- Upper half of the housing that joins a drone's motor to the end of its arm. It must set the motor's radius and keep it upright.
- Datum: the motor's axis, where it crosses the arm's axis; x outward, z up.
- The arm is a 16 mm tube with a 1 mm wall, ending at x = -33.5, with 3.1 mm holes through its top and bottom at x = -54.
- The lower half meets this part at z = 0. Its 2.9 mm holes are at x = -64 and -43, y = ±11, and at x = ±22.5, y = ±15.8.
- The motor sits on a plate 54 x 38 x 1.5 mm, its corners cut off by 2.5 mm, with holes at the last four places and its top at z = 5.5.
- Thrust 17 N up, vibration to 138 Hz.
- Outdoors, -10 to 45 °C; 18,000 a year.

The shell has to clamp a tube and place a motor, in a shape that pays for a mould at 18,000 a year. It is PA6-GF30, parted on the joint face, with 1 degree of draft. The core forms both the open frame and the half bore.

From x = -68 to -27 the joint face stands back 0.3 mm, so the neck screws squeeze the tube before the shells meet. The bore holds 33.5 mm of tube, so thrust levers the two halves apart with 17 × 68 / 33.5 = 35 N if the tube bears only at the bore's ends, and with about 48 N if its pressure rises evenly toward them. Either is light work for M2.5 screws.

Friction alone would let the motor turn or slide after a knock. A 3 mm peg therefore hangs from the bore's crown into the tube's upper hole. It ends 6.6 mm from the axis, past the tube's wall but hardly into the space for leads.

The motor plate lies flush in a rebate, with 0.25 mm of play, on four screw bosses and the side rims.

The part in FreeCAD (millimetres):

```python
"""Mount upper shell."""

import FreeCAD as App
import Part
from FreeCAD import Vector
from math import radians, tan

PLATE = 1.5  # the motor plate's thickness
DRAFT = 1
M25_CLEAR = 2.9
TUBE_D = 16
SEAT_PLAY = 0.1  # the tube slips into its seat, and the neck screws draw the seat shut
SEAT_D = TUBE_D + SEAT_PLAY
MOUNT_OUTLINE = ((-37, 11), (-30, 20.5), (28, 20.5), (38, 9))
MOUNT_OPENING = ((-34.5, 10), (-28.5, 18), (26.8, 18), (35.2, 8.2))
MOUNT_TOP = 5.5
MOUNT_CORNER_R = 2.5
SHOULDER_H, SHOULDER_W = 9.8, 6
NOSE_TOP = 3.8
NECK_D, NECK_END = 20, -68
NECK_GAP, NECK_GAP_END = 0.3, -27  # the shells first meet at the motor screws, so that all four neck screws squeeze the tube
NECK_BAND_D, NECK_BAND_L = 21, 2.5
SPINE_W, SPINE_Z, SPINE_END = 7, 10.6, -45
NECK_FLAT, NECK_FLAT_Z = (-58, -50), 9.4
PEG_X, PEG_D, PEG_TIP_Z = -54, 3, 6.6  # a peg in each shell enters the tube, and sets the motor's radius and tilt
NECK_SCREW_X, NECK_SCREW_Y = (-64, -43), 11
NECK_BOSS_D, NECK_FLANGE_W, NECK_FLANGE_H = 6.2, 24.4, 2.8
NECK_HEAD_Z = 4
HEAD_SEAT_D = 5
RIM_DIP = (-13, 14)
MOTOR_PLATE = ((20.5, 7), (27, 14.5), (27, 16.5), (24.5, 19))
MOTOR_PLATE_PLAY = 0.25
MOTOR_SCREW_X, MOTOR_SCREW_Y, MOTOR_BOSS_D = 22.5, 15.8, 7.6
SLOPE = tan(radians(DRAFT))


def corners(x, y):
    return [(x, y), (-x, y), (-x, -y), (x, -y)]


def both_sides(half):
    """A closed outline from its half on +y, given from -x to +x."""
    return [(x, -y) for x, y in half] + list(reversed(half))


def all_round(quarter):
    """A closed outline from its first quarter, given from the x axis to the y axis."""
    half = [*quarter, *((-x, y) for x, y in reversed(quarter) if x)]
    return half + [(-x, -y) for x, y in half if y]


def window(points, radius, inset, z):
    """A wire that runs inside a convex counterclockwise outline by the inset; the radius is that of the outline's own corners."""
    normals = [Vector(y0 - y1, x1 - x0, 0).normalize()
               for (x0, y0), (x1, y1) in zip(points, points[1:] + points[:1])]
    r = radius - inset if radius else 0
    bends = []
    for i, (x, y) in enumerate(points):
        before, after = normals[i - 1], normals[i]
        inward = before + after
        centre = Vector(x, y, z) + inward * ((r + inset) / (1 + before.dot(after)))
        middle = centre - inward * (r / inward.Length)
        bends.append((centre - before * r, middle, centre - after * r))
    if not radius:
        tips = [bend[0] for bend in bends]
        return Part.makePolygon(tips + tips[:1])
    edges = []
    for bend, following in zip(bends, bends[1:] + bends[:1]):
        edges.append(Part.Arc(*bend).toShape())
        edges.append(Part.LineSegment(bend[2], following[0]).toShape())
    return Part.Wire(edges)


def drafted(points, height, angle=DRAFT, radius=0, z=0):
    """An outline extruded from the height z, its sides leaning in by the angle."""
    inset = height * tan(radians(angle))
    return Part.makeLoft([window(points, radius, 0, z), window(points, radius, inset, z + height)], True, True)


def drafted_discs(points, diameter, height, angle=DRAFT, z=0):
    top_r = diameter / 2 - height * tan(radians(angle))
    return [Part.makeCone(diameter / 2, top_r, height, Vector(x, y, z)) for x, y in points]


def prism(points, direction):
    return Part.Face(Part.makePolygon(points + points[:1])).extrude(direction)


NECK_POINTS = [(x, side * NECK_SCREW_Y) for x in NECK_SCREW_X for side in (1, -1)]
MOTOR_POINTS = corners(MOTOR_SCREW_X, MOTOR_SCREW_Y)


def mount_room():
    """The opening in a mount shell, drafted for a core that enters from the joint face."""
    return drafted(both_sides(MOUNT_OPENING_POINTS), SHOULDER_H + 1, radius=1)


MOUNT_OPENING_POINTS = list(MOUNT_OPENING)


def mount_seat():
    """The half bore for the tube, and the gap that lets the neck screws squeeze it."""
    bore = Part.makeCylinder(SEAT_D / 2, MOUNT_OPENING[0][0] + 2 - NECK_END, Vector(NECK_END - 1, 0, 0), Vector(1, 0, 0))
    width = 2 * MOUNT_OUTLINE[1][1] + 2
    gap = Part.makeBox(NECK_GAP_END + 1 - NECK_END, width, 2 * NECK_GAP, Vector(NECK_END - 1, -width / 2, -NECK_GAP))
    return bore.fuse(gap)


def mount_peg():
    """It hangs from the crown of the half bore, with a lead-in."""
    peg = Part.makeCylinder(PEG_D / 2, NECK_FLAT_Z - 0.5 - PEG_TIP_Z, Vector(PEG_X, 0, PEG_TIP_Z))
    return peg.makeChamfer(0.3, [e for e in peg.Edges if e.CenterOfMass.z < PEG_TIP_Z + 0.1])


def mount_blank(side_h, skyline, boss_d, boss_h):
    """What both shells share, still solid and standing on their joint face: frame, shoulder, and the half neck with its band, notched spine and bosses."""
    half, high = MOUNT_OUTLINE[1][1] + 1, NECK_D
    shell = drafted(both_sides(list(MOUNT_OUTLINE)), SHOULDER_H, radius=MOUNT_CORNER_R)

    shoulder = [(half, side_h), (half, high), (SHOULDER_W, high), (SHOULDER_W, SHOULDER_H), (MOUNT_OPENING[1][1] - 1, side_h)]
    for side in (1, -1):
        shell = shell.cut(prism([Vector(NECK_END, side * y, z) for y, z in shoulder], Vector(-2 * NECK_END, 0, 0)))

    band = NECK_END + NECK_BAND_L
    neck = [(NECK_END, NECK_BAND_D / 2), (band, NECK_BAND_D / 2), (band + 0.5, NECK_D / 2), (NECK_SCREW_X[1], NECK_D / 2), (MOUNT_OPENING[0][0] + 1, SHOULDER_H - 0.1)]
    profile = [Vector(x, y, 0) for x, y in [(NECK_END, 0), (neck[-1][0], 0), *reversed(neck)]]
    half_neck = Part.Face(Part.makePolygon(profile + profile[:1])).revolve(Vector(0, 0, 0), Vector(1, 0, 0), 180)

    spine = drafted(both_sides([(NECK_END + 1, SPINE_W / 2), (SPINE_END, SPINE_W / 2)]), SPINE_Z - SEAT_D / 2, 10 * DRAFT, z=SEAT_D / 2)
    flange = drafted(both_sides([(x, NECK_FLANGE_W / 2) for x in NECK_SCREW_X]), NECK_FLANGE_H)
    for piece in [half_neck, spine, flange, *drafted_discs(NECK_POINTS, boss_d, boss_h)]:
        shell = shell.fuse(piece)
    shell = shell.removeSplitter()

    flat_from, flat_to = NECK_FLAT
    for outline in (
        [(NECK_END - 1, -1), (NECK_END, -1), (NECK_END + high * SLOPE * 2, high), (NECK_END - 1, high)],
        [(flat_from, NECK_FLAT_Z), (flat_to, NECK_FLAT_Z), (flat_to + 1, high), (flat_from - 1, high)],
        [*skyline, (skyline[-1][0], high), (skyline[0][0], high)],
    ):
        shell = shell.cut(prism([Vector(x, -half, z) for x, z in outline], Vector(0, 2 * half, 0)))
    return shell.removeSplitter()


def upper_shell_blank():
    nose, seat_z = MOUNT_OUTLINE[-1][0], MOUNT_TOP - PLATE
    skyline = [(MOUNT_OUTLINE[1][0] - 3, SHOULDER_H + 1), (MOUNT_OPENING[1][0] + 2, MOUNT_TOP), (RIM_DIP[0] - 1, MOUNT_TOP), (RIM_DIP[0], seat_z),
               (RIM_DIP[1], seat_z), (RIM_DIP[1] + 1, MOUNT_TOP), (MOUNT_OUTLINE[2][0] + 2, MOUNT_TOP), (nose + 1, NOSE_TOP)]
    return mount_blank(MOUNT_TOP, skyline, NECK_BOSS_D, NECK_HEAD_Z)


seat_z = MOUNT_TOP - PLATE
shell = upper_shell_blank()
shell = shell.cut(mount_room()).cut(mount_seat())
for piece in [mount_peg(), *drafted_discs(MOTOR_POINTS, MOTOR_BOSS_D - 1, seat_z, -DRAFT)]:
    shell = shell.fuse(piece)
shell = shell.removeSplitter()

# the motor plate lies flush in it
rebate = all_round([(x + MOTOR_PLATE_PLAY, y + MOTOR_PLATE_PLAY) for x, y in MOTOR_PLATE[2:]])
shell = shell.cut(drafted(rebate, SHOULDER_H, -DRAFT, z=seat_z))
for head_seat in drafted_discs(NECK_POINTS, HEAD_SEAT_D, SHOULDER_H, -DRAFT, NECK_HEAD_Z):
    shell = shell.cut(head_seat)
for x, y in NECK_POINTS + MOTOR_POINTS:
    shell = shell.cut(Part.makeCylinder(M25_CLEAR / 2, 2 * NECK_D, Vector(x, y, -NECK_D)))

result = shell.removeSplitter()
Part.show(result)
```
